This part closes the top of an indoor transformer cabinet, while warm air escapes beneath its front and rear edges.

- It rests on two side panels, 762 mm apart over their outer faces and 490 mm deep. Heights are measured down from their top edges.
- M6 nuts sit in the panels' front and rear flanges, 18.5 mm down and 361 mm each side of the middle. These flanges are 38 mm wide and end 3 mm down, which leaves room for a bend above them.
- At front and rear, a sloping baffle ends 80 mm down and 66 mm inside the cabinet's face. Leave at least 0.09 m² for air in all.
- One person lifts it off, with ordinary tools.
- No sharp corners at hand height.
- 600 a year, in the cabinet's colour.

A shallow tray does this: 1.5 mm DC01, laser cut, bent down on four sides and powder coated. It weighs about 5.5 kg, an easy lift.

The tray measures 774 x 494 mm, which leaves 0.5 mm of play at front and rear, where the screws pull it against the flanges. The lips are 35 mm deep. That covers the screw line, yet leaves about 80 mm between lip and baffle, or some 0.11 m² over both sides.

Four 8 mm holes give the M6 screws 2 mm of play. The front and rear lips run past the ends of the side lips and hide them. Each top corner is notched where two bends meet, and the exposed lip corners are rounded to 2 mm.

The model, in FreeCAD:

```python
"""Lid. Origin: the middle of the top face. The front and rear lips cover the ends of the side lips."""

import math

import FreeCAD as App
import Part
from FreeCAD import Vector

DEPTH = 490
HEIGHT = 1020
COVER_T = 1.5
CORNER_GAP = 0.5  # between flanges that meet
COVER_CORNER_R = 2
LID_W, LID_LIP, LID_PLAY = 774, 35, 0.5
SCREW_X = 361
LID_SCREW_Z = 1000
SCREW_HOLE = 8
LID_D = DEPTH + 2 * (LID_PLAY + COVER_T)


def bent_line(back, half, flange, radius):
    """One side of a channel's section: the back at x = back, and the flanges at y = -half and half."""
    x, y = back + radius, half - radius
    d = radius * math.sqrt(0.5)
    return [
        Part.LineSegment(Vector(flange, -half, 0), Vector(x, -half, 0)).toShape(),
        Part.Arc(Vector(x, -half, 0), Vector(x - d, -y - d, 0), Vector(back, -y, 0)).toShape(),
        Part.LineSegment(Vector(back, -y, 0), Vector(back, y, 0)).toShape(),
        Part.Arc(Vector(back, y, 0), Vector(x - d, y + d, 0), Vector(x, half, 0)).toShape(),
        Part.LineSegment(Vector(x, half, 0), Vector(flange, half, 0)).toShape(),
    ]


def channel_section(width, flange, thickness):
    """A channel with the middle of its back at the origin and its flanges toward +x."""
    half = width / 2
    edges = bent_line(0, half, flange, 2 * thickness) + bent_line(thickness, half - thickness, flange, thickness)
    for y in (-half, half - thickness):
        edges.append(Part.LineSegment(Vector(flange, y, 0), Vector(flange, y + thickness, 0)).toShape())
    return Part.Face(Part.Wire(Part.sortEdges(edges)[0]))


relief = 2 * COVER_T + 2 * CORNER_GAP  # each top corner is notched where two bends meet
flanges_down = App.Rotation(Vector(0, 1, 0), 90)

length = LID_W - 2 * relief
section = channel_section(LID_D, LID_LIP, COVER_T)
section.Placement = App.Placement(Vector(-length / 2, 0, 0), flanges_down)
front_and_rear = section.extrude(Vector(length, 0, 0))

length = LID_D - 2 * relief
section = channel_section(LID_W, LID_LIP, COVER_T)
section.Placement = App.Placement(Vector(0, -length / 2, 0), App.Rotation(Vector(0, 0, 1), -90) * flanges_down)
sides = section.extrude(Vector(0, length, 0))

# the lips run on to the corners
lips = []
for y in (-LID_D / 2, LID_D / 2 - COVER_T):
    lip = Part.makeBox(LID_W, COVER_T, LID_LIP - relief, Vector(-LID_W / 2, y, -LID_LIP))
    corners = [e for e in lip.Edges if abs(e.Length - COVER_T) < 1e-6]
    lips.append(lip.makeFillet(COVER_CORNER_R, corners))
side_lip = LID_D - 2 * (COVER_T + CORNER_GAP)
for x in (-LID_W / 2, LID_W / 2 - COVER_T):
    lips.append(Part.makeBox(COVER_T, side_lip, LID_LIP - relief, Vector(x, -side_lip / 2, -LID_LIP)))

lid = front_and_rear.multiFuse([sides] + lips).removeSplitter()
for x in (-SCREW_X, SCREW_X):
    start = Vector(x, -LID_D / 2 - 1, LID_SCREW_Z - HEIGHT)
    lid = lid.cut(Part.makeCylinder(SCREW_HOLE / 2, LID_D + 2, start, Vector(0, 1, 0)))

result = lid
Part.show(result)
```
